A guitar's soundhole, 83 mm across, needs an ornamental border that softens its edge without choking the air that the body breathes through it. The piece is glued to the underside of the soundboard, concentric with the hole. At least 70% of the hole's area must stay open. Measured from the hole's centre, the nearest bar under the soundboard begins 59 mm away, so the glued part must end before that. Nothing loads it apart from moving air and a careless fingertip, and it should add almost no mass to a top that has to vibrate. It is seen from the front at arm's length, indoors. Twelve a year.

A ring with a large open middle keeps the air path free. I cut it by laser from 0.5 mm parchment card, which is light and takes fine piercing.

The outer diameter is 95 mm, which gives a 6 mm glue rim round the hole and stays well clear of the bar. The inner diameter is 67 mm. Between them lie 36 round eyes of 4.4 mm and, halfway between these, 36 eyelets of 1.8 mm; 36 round notches scallop the inner edge.

The middle opens 3,530 mm² and the piercings about 780 mm², together 80% of the hole's 5,410 mm². The thinnest web, between an eye and an eyelet, is 1.0 mm, twice the card's thickness. The eyelets end 0.7 mm inside the soundhole's edge, so none is hidden by the wood or filled with glue.

The part in CadQuery (millimetres):

```python
"""Rose."""

import cadquery as cq

PARCHMENT = 0.5
HOLE_R = 41.5
ROSE_R = 33.5
ROSE_EYES = 36
EYE_R = 2.2
EYELET_R = 0.9
ROSE_NOTCH_R = 1.6
ROPE_W = 6

result = (
    cq.Workplane("XY")
    .workplane(offset=-PARCHMENT / 2)
    .circle(HOLE_R + ROPE_W)  # glue rim
    .circle(ROSE_R)
    .extrude(PARCHMENT)
    .polarArray((HOLE_R + ROSE_R) / 2, 0, 360, ROSE_EYES)
    .circle(EYE_R)
    .cutBlind(PARCHMENT)
    .polarArray(HOLE_R - ROSE_NOTCH_R, 180 / ROSE_EYES, 360, ROSE_EYES)
    .circle(EYELET_R)
    .cutBlind(PARCHMENT)
    .polarArray(ROSE_R, 180 / ROSE_EYES, 360, ROSE_EYES)
    .circle(ROSE_NOTCH_R)
    .cutBlind(PARCHMENT)
)
```
